When a child holds a leg of the toy, the leg drive has to slip at about 20 mN m and then catch again. You design the driven half of that clutch.

It sits fast on a steel shaft, hexagonal, 3 mm across flats. Datum: the end face of the driving gear, which turns freely on the same shaft. The gear is nylon, and a spring presses it toward you with 3.5 N, rising to 4.4 N when it backs off by 0.6 mm. Its face has four pockets at 90°, from 2.24 to 4.66 mm radius and 0.64 deep, with 45° flanks and floors 1 mm wide.

On your other side the hub of a crank ends 11.2 mm from the datum. It is pressed on last and pushes your part to its place. We build 200,000 toys a year, one clutch in each.

Four dogs, 0.6 mm high with 45° flanks, fill the gear's pockets from 2.4 to 4.5 mm radius. As they ride up, the spring reaches 4.4 N. At a mean radius of 3.45 mm, and with a factor of 1.35 for greased friction on the flanks, that makes 4.4 × 3.45 × 1.35 = 20 mN m. Acetal on nylon keeps that friction low and lasts through many slips.

The dogs stand on a disc 10 mm across and 1.5 thick. A hub runs from it to 11.2 mm, so the crank sets the part's place and no gauge is needed.

Only the first half of the bore is a tight hexagon, 2.92 mm across flats. The rest is round, 3.6 mm, and clears the shaft's corners, so a hand press moves the part easily. Injection moulding forms dogs and hexagon in one shot.

CAD program (FreeCAD, mm):

```python
"""Clutch. Dog plate. It is started on the hexagon, and the crank presses it home."""

import math
import FreeCAD as App
import Part
from FreeCAD import Vector

DRAFT = 0.6
HEX_TIGHT = 2.92
HEX_RUN = 3.6
CRANK_HUB = 6
CRANK_Y = (9.8, 14.2, 19)
CLUTCH_D, CLUTCH_Y, DOG_H, DOG_W = 10, 1.4, 0.6, 1


def toward(point, length, angle):
    return point[0] + length * math.cos(math.radians(angle)), point[1] + length * math.sin(math.radians(angle))


X = Vector(1, 0, 0)
Z = Vector(0, 0, 1)


def post(at, way, d, length, draft=DRAFT):
    """A drafted boss or cored hole that is d across at its start, and grows along way."""
    return Part.makeCone(d / 2, d / 2 + length * math.tan(math.radians(draft)), length, at, way)


def hexagon(flats, z0, z1, corner=30):
    """A hexagonal prism with a corner at this angle from +x."""
    corners = [Vector(*toward((0, 0), flats / math.sqrt(3), corner + 60 * k), z0) for k in range(6)]
    return Part.Face(Part.makePolygon(corners + corners[:1])).extrude(Z * (z1 - z0))


def dogs(z, play):
    """Four clutch dogs with flanks at 45 degrees, reaching down from z."""
    section = [(DOG_W / 2 + DOG_H + play, z), (DOG_W / 2, z - DOG_H - play), (-DOG_W / 2, z - DOG_H - play), (-DOG_W / 2 - DOG_H - play, z)]
    points = [Vector(2.4 - 4 * play, y, h) for y, h in section]
    dog = Part.Face(Part.makePolygon(points + points[:1])).extrude(X * (CLUTCH_D / 2 - 2.9 + 8 * play))
    return [dog.rotated(Vector(0, 0, 0), Z, 90 * k) for k in range(4)]


long = CLUTCH_Y + CRANK_Y[0]
clutch = Part.makeCylinder(CLUTCH_D / 2, 1.5)
clutch = clutch.multiFuse([post(Vector(0, 0, long), Vector(0, 0, -1), CRANK_HUB - 0.5, long - 1), *dogs(0, 0)]).removeSplitter()
for tool in (
    hexagon(HEX_TIGHT, 0, long / 2),
    post(Vector(0, 0, long / 2), Z, HEX_RUN, long),
    post(Vector(0, 0, 0), Z, HEX_RUN + 0.3, 0.5, -45),
):
    clutch = clutch.cut(tool)

result = clutch.removeSplitter()
Part.show(result)
```
